The motor shaft of a robot's elbow runs at up to 1,500 rpm and passes 0.5 N m to a reducer. Positions are along the axis from the reducer's mounting face, positive into the reducer. Two 8 × 16 × 5 mm ball bearings sit at −7 to −2 and −30.5 to −25.5 mm. A magnet ring with a 26 mm bore, 12 mm long, is bonded on at −24.5 to −12.5 mm. The reducer's input hub has a 6 mm bore, round up to 1.2 mm and from there on with a flat 2.32 mm from the axis; it seats at 0.2 mm and is drawn on by an M2.5 screw through a web at 8.7 mm. An encoder magnet's 6 mm cup bottoms on the shaft's other end at −33.5 mm. Ten are needed a year.

One steel piece, 42 mm long, carries magnet, bearings and hub, so their alignment comes from the lathe. It is turned from C45 in two collet chuckings.

The journals are 8.005 mm, a light press in the bearings' inner rings. A 10 mm collar between them gives each ring a shoulder. The magnet's seat is 25.97 mm, which leaves room for adhesive, and a 28 mm flange at its end sets the ring's place along the shaft.

Both ends are 5.98 mm. At the reducer, the step up to the journal is the hub's seat. A milled flat 2.3 mm from the axis turns the hub, and the M2.5 thread in the tip is 7 mm deep. The tip stops at 8.5 mm, 0.2 mm short of the hub's web, so the screw pulls the hub against its seat and not against the tip.

CAD program (CadQuery, mm):

```python
"""Elbow rotor shaft."""

import math
import cadquery as cq

PITCH = {2: 0.4, 2.5: 0.45, 3: 0.5, 4: 0.7, 5: 0.8, 6: 1, 8: 1.25, 10: 1.5, 12: 1.5}  # M12 is a fine thread
LEAD = 0.4  # lead-in chamfer of seats and spigots
SLIP = 0.02  # what a spigot is smaller than its bore
TIGHT = 0.005  # what a journal is larger than its bearing: k5
ROTOR = 26
STACK_Z = -14.5
STACK = 8
ROTOR_L = 12
BOSS_Z = -31.5
ROTOR_BEARING, NEAR_BEARING_Z, FAR_BEARING_Z, SHAFT_END, SHAFT_FLAT = (8, 16, 5), -7, -30.5, 6, 2.3
SHAFT_STUB = 2
WAVE_Z = 0.2
SHAFT_TIP = 8.5
END_SCREW = 2.5


def chamfered(profile):
    """The corners (diameter, z) of a turned outline; a third number chamfers its corner."""
    out = []
    for k, (d, z, *edge) in enumerate(profile):
        for other in (profile[k - 1], profile[(k + 1) % len(profile)]) if edge else ():
            run = math.hypot((other[0] - d) / 2, other[1] - z)
            out.append((d + (other[0] - d) * edge[0] / run, z + (other[1] - z) * edge[0] / run))
        out += [] if edge else [(d, z)]
    return out


ROTOR_Z, FLAT_Z = STACK_Z - STACK / 2 + ROTOR_L / 2, WAVE_Z + 0.8
SHAFT_TAIL = BOSS_Z - SHAFT_STUB


def shaft_profile():
    journal, wide, end = ROTOR_BEARING[0] + TIGHT, ROTOR_BEARING[2], SHAFT_END - SLIP
    collar = ROTOR_BEARING[0] + 2
    return [
        (0, SHAFT_TIP),
        (end, SHAFT_TIP, LEAD),
        (end, WAVE_Z),
        (journal, WAVE_Z, 0.3),
        (journal, NEAR_BEARING_Z),
        (collar, NEAR_BEARING_Z),
        (collar, ROTOR_Z + 1.5),
        (ROTOR + 2, ROTOR_Z + 1.5),
        (ROTOR + 2, ROTOR_Z),
        (ROTOR - 0.03, ROTOR_Z),
        (ROTOR - 0.03, ROTOR_Z - ROTOR_L, LEAD),
        (collar, ROTOR_Z - ROTOR_L),
        (collar, FAR_BEARING_Z + wide),
        (journal, FAR_BEARING_Z + wide),
        (journal, FAR_BEARING_Z - 0.5, LEAD),
        (end, FAR_BEARING_Z - 0.5),
        (end, SHAFT_TAIL, LEAD),
        (0, SHAFT_TAIL),
    ]


shaft = (
    cq.Workplane("XZ")
    .polyline([(d / 2, z) for d, z in chamfered(shaft_profile())])
    .close()
    .revolve(360, (0, 0, 0), (0, 1, 0))
)

# the flat that turns the reducer's hub
flat = cq.Workplane("XY", origin=(SHAFT_FLAT, -SHAFT_END, FLAT_Z)).box(
    SHAFT_END - SHAFT_FLAT, 2 * SHAFT_END, SHAFT_TIP - FLAT_Z, centered=False
)
shaft = shaft.cut(flat)

# a blind tapped hole is drilled three pitches deeper
shaft = (
    shaft.faces(">Z")
    .workplane(origin=(0, 0, SHAFT_TIP))
    .hole(END_SCREW, 7)
    .faces(">Z")
    .workplane(origin=(0, 0, SHAFT_TIP))
    .hole(END_SCREW - PITCH[END_SCREW], 7 + 3 * PITCH[END_SCREW])
)

result = shaft
```
